A sample carrier slides up and down on two upright rods in a small plating machine. This is the rod that does nothing but guide.
- The lower end stands in a plastic base 28 mm thick; a tie joins the rod tops, its underside 267 mm above the base and 10 mm thick
- Seats and slide bushes will be bored to suit the rod
- An M5 set screw meets it from the front, 14 mm below the base's top
- Bending moment at a hard landing: 4.1 N m, front to back
- Dry polyethylene bushes, up to 37 strokes a minute, all day
- Acid splashes; no grease allowed
- 60 a year

Bending sets the diameter. At 4.1 N m a 6 mm rod would see about 195 MPa, next to the yield of 304; an 8 mm rod sees 83 MPa. It is finished to 7.95 mm, so that it slides into 8 mm seats.

The length is 300 mm: 25 mm in the base, 267 mm free and 8 mm in the tie. Both ends have a 0.5 mm chamfer to lead them in.

A flat 10 mm long, 3.5 mm from the axis, takes the set screw 11 mm from the lower end. The screw's mark then stays below the surface and the rod can still be drawn out.

I start from bright 304 bar, face it and mill the flat, then grind and polish last. Dry polyethylene wears quickly on a rough rod, and the final polish also removes the burrs of the earlier cuts.

CAD program (FreeCAD, mm):

```python
"""Guide rod. Origin on its axis at the lower end, 25 mm below the base's top; the front is at -x."""

import FreeCAD as App
import Part
from FreeCAD import Vector

LEAD = 0.5  # chamfer at both ends
SEAT_D = 8
PLAY = 0.05  # it comes off the shaft
SHAFT_D = SEAT_D - PLAY
FOOT_H = 14
BASE_T = 28
DECK = FOOT_H + BASE_T
ROD_L = 300
ROD_SEAT = 25
ROD_Z = DECK - ROD_SEAT
ROD_LOCK_Z = DECK - BASE_T / 2
ROD_FLAT = 3.5
ROD_FLAT_L = 10


def rims(part, *heights):
    """The circular edge at each of these heights."""
    circles = [e for e in part.Edges if isinstance(e.Curve, Part.Circle)]
    return [e for e in circles if any(abs(e.CenterOfMass.z - z) < 0.01 for z in heights)]


rod = Part.makeCylinder(SHAFT_D / 2, ROD_L)
rod = rod.makeChamfer(LEAD, rims(rod, 0, ROD_L))
flat = Part.makeBox(
    SEAT_D,
    SEAT_D,
    ROD_FLAT_L,
    Vector(-ROD_FLAT - SEAT_D, -SEAT_D / 2, ROD_LOCK_Z - ROD_Z - ROD_FLAT_L / 2),
)
rod = rod.cut(flat)

result = rod
Part.show(result)
```
